Design the plate on which a small robot arm turns. From the turning axis, x forwards: a spindle below has a 24 mm pilot and six M4 threads on a 34 mm circle. Two arm brackets stand with feet from y = ±74 to ±92 mm, each with two M4 screws at x = ±26 and two 4 mm dowels at x = ±10, all at y = ±86. A 30 mm gearmotor stands upright at x = −65, with a 14 mm pilot and four M3 threads on a 24 mm circle. Its pinion's teeth begin 5 mm from the motor's face and must begin 1 mm below the plate. An M4 stop screw hangs at x = −40, and a cable clip needs an M4 thread at (13, 30). The arm's moment is 10 N m, all of it on the bracket at −y, which holds the shoulder's fixed gear wheel; the other only carries a bearing. Nothing stands within 150 mm of the axis. One a year.

Everything meets in one plate, so its holes must agree with each other. I laser cut it from 6 mm aluminium 6061-T6, then make the pilot bore, motor seat and dowel holes in one set-up on the mill.

Six millimetres gives the M4 threads for brackets, stop screw and clip a good hold. The motor's face, however, has to lie 4 mm above the underside for the pinion to meet its wheel, so the motor stands in a 31 mm pocket 2 mm deep. Its M3 screws are countersunk from below, clear of the gear.

The plan is a D: straight at the front and sides, 184 mm wide to carry the feet, with a round tail to x = −100 behind the motor. The bracket with the gear wheel twists its side with the full 10 N m: 3 x 10,000 / (108 x 6²) = 7.7 MPa, which is little for 6061-T6. The plate is anodised.

The model, in CadQuery:

```python
"""Turntable."""

import cadquery as cq

CLEAR = {3: 3.4, 4: 4.5, 5: 5.5, 6: 6.6}
CSK_D = {3: 6.8, 4: 9.1}  # countersinks, ISO 10642
DOWEL_D = 4
EDGE = 0.3  # chamfer on seats
TIGHT = 0.02
MODULE = 1
PINION_Z = 26
TURN_WHEEL_Z = 104
TURN_CD = MODULE * (TURN_WHEEL_Z + PINION_Z) / 2
GEARBOX = (30, 36)
MOTOR_PILOT = 14
MOTOR_PCD = 24
TURN_STOP_R = 40
TABLE_T = 6
MOTOR_POCKET = 2
TABLE_FRONT, TABLE_SIDE, TABLE_TAIL = 42, -66, -100
SPINDLE_PILOT = 24
SPINDLE_PCD = 34
CHEEK_Y = 74
CHEEK_FOOT = 18
TABLE_W = 2 * (CHEEK_Y + CHEEK_FOOT)
FOOT_HOLE_Y, FOOT_SCREW_X, FOOT_DOWEL_X = 12, 26, 10
P_CLIP_REACH = 13
TABLE_CLAMP_AT = (P_CLIP_REACH, 30)


def seat(d, top):
    """Cutter for a through bore with a lead-in at z = 0 and at top."""
    r = d / 2
    return (
        cq.Workplane("XZ")
        .polyline([(0, 0), (r + EDGE, 0), (r, EDGE), (r, top - EDGE), (r + EDGE, top), (0, top)])
        .close()
        .revolve(360, (0, 0), (0, 1))
    )


FOOT_SCREW_AT = [(x, s * (CHEEK_Y + FOOT_HOLE_Y)) for s in (-1, 1) for x in (-FOOT_SCREW_X, FOOT_SCREW_X)]
FOOT_DOWEL_AT = [(x, s * (CHEEK_Y + FOOT_HOLE_Y)) for s in (-1, 1) for x in (-FOOT_DOWEL_X, FOOT_DOWEL_X)]

half = TABLE_W / 2
part = (
    cq.Workplane("XY")
    .moveTo(TABLE_SIDE, -half)
    .lineTo(TABLE_FRONT, -half)
    .lineTo(TABLE_FRONT, half)
    .lineTo(TABLE_SIDE, half)
    .threePointArc((TABLE_TAIL, 0), (TABLE_SIDE, -half))
    .close()
    .extrude(TABLE_T)
    .edges("|Z")
    .fillet(2)
)
part = (
    part.faces(">Z")
    .workplane(origin=(0, 0, 0))
    .polarArray(SPINDLE_PCD / 2, 0, 360, 6)
    .hole(CLEAR[4])
    .pushPoints(FOOT_SCREW_AT + [(-TURN_STOP_R, 0), TABLE_CLAMP_AT])
    .hole(4)
    .pushPoints(FOOT_DOWEL_AT)
    .hole(DOWEL_D - TIGHT)
    .pushPoints([(-TURN_CD, 0)])
    .hole(GEARBOX[0] + 1, MOTOR_POCKET)
)
part = part.cut(seat(SPINDLE_PILOT, TABLE_T))
part = part.cut(seat(MOTOR_PILOT, TABLE_T - MOTOR_POCKET).translate((-TURN_CD, 0, 0)))

# motor screws, countersunk from below
result = (
    part.faces("<Z")
    .workplane(origin=(-TURN_CD, 0, 0))
    .polarArray(MOTOR_PCD / 2, 45, 360, 4)
    .cskHole(CLEAR[3], CSK_D[3], 90)
)
```
